This part reaches forward from a 20 mm high root bar to an upright that carries four current brushes under a welding turntable. From the root bar's back, the bar's front is at 10 mm and the upright's front at 157 mm; the upright is 230 mm wide and stands on this part, level with the bar's top. A copper bar, 40 x 190 x 10 mm, must be clamped underneath with its centreline at 97 mm, set lengthwise 20 mm off the upright's middle toward the M12 bolt: four M8 cable screws at 60 and 20 mm either side of the upright's middle, and an M12 bolt 95 mm to one side. Four 8 mm cables also need M6 clip screws near the upright. The brush gear weighs a few kilograms and tilts with the table. Quantity: 150 a year.

A flat plate joins root and upright, and doubles as the back of the copper bar. I laser-cut it from 12 mm S235, 147 mm long and 230 mm wide, then drill and tap it.

The load is small, so the threads choose the thickness. 12 mm gives the M8 cable screws about one diameter of grip, and room for their tips. They come up through the copper bar into the plate, with no nuts to hold from above. The M12 bolt passes through a 13.5 mm hole.

The four M6 clip threads lie at 143 mm, close to the upright. Each is set 13 mm to the side of its cable screw, so the clip holds the cable in line with its lug.

CAD program (build123d, mm):

```python
"""Bracket arm. Its origin is at the root bar's back, on its top, in the middle of its length; x points forward."""

from collections import namedtuple
from build123d import *

CRADLE_FRONT = 280
BRUSH_X = 472
HOLDER_BACK = 32
BRACKET_W = 230
ARM_T = 12
BAR_T = 10
INSULATOR_T = 3
BRACKET_X = CRADLE_FRONT + INSULATOR_T
BRACKET_FACE = BRUSH_X - HOLDER_BACK - BRACKET_X
BUS_X = 97
STUD_Y = 95
SHUNT_YS = (-60, -20, 20, 60)
SHUNT_CLIP_X = 143
MOTOR_CABLE = 8
CLIP_TAB = 9
Clip = namedtuple("Clip", "at turn d")  # its screw on a face, the way that the cable runs, the cable
ARM_CLIPS = {f"shunt {n}": Clip((SHUNT_CLIP_X, -y - MOTOR_CABLE / 2 - CLIP_TAB), 0, MOTOR_CABLE) for n, y in enumerate(SHUNT_YS, 1)}  # seen from below, so y is reversed
M12_CLEAR = 13.5
UNDER = (Align.CENTER, Align.CENTER, Align.MAX)


def block(xs, ys, zs, mode=Mode.ADD):
    with Locations((min(xs), min(ys), min(zs))):
        Box(*(abs(b - a) for a, b in (xs, ys, zs)), align=Align.MIN, mode=mode)


def drill(face, places, d, depth):
    """Holes into a face."""
    with Locations(*[Location(face) * Pos(*place) for place in places]):
        Cylinder(d / 2, depth, align=UNDER, mode=Mode.SUBTRACT)


def screws_of(clips):
    return [clip.at for clip in clips.values()]


FLIP = Rot(180, 0, 0)
SHUNT_SCREWS = [(BUS_X, y) for y in SHUNT_YS]

with BuildPart() as arm:
    block((BAR_T, BRACKET_FACE), (-BRACKET_W / 2, BRACKET_W / 2), (-ARM_T, 0))
    drill(Plane.XY, SHUNT_SCREWS, 8, ARM_T)
    drill(Plane.XY, [(BUS_X, STUD_Y)], M12_CLEAR, ARM_T)
    drill(Pos(0, 0, -ARM_T) * FLIP, screws_of(ARM_CLIPS), 6, ARM_T)

result = arm.part
```
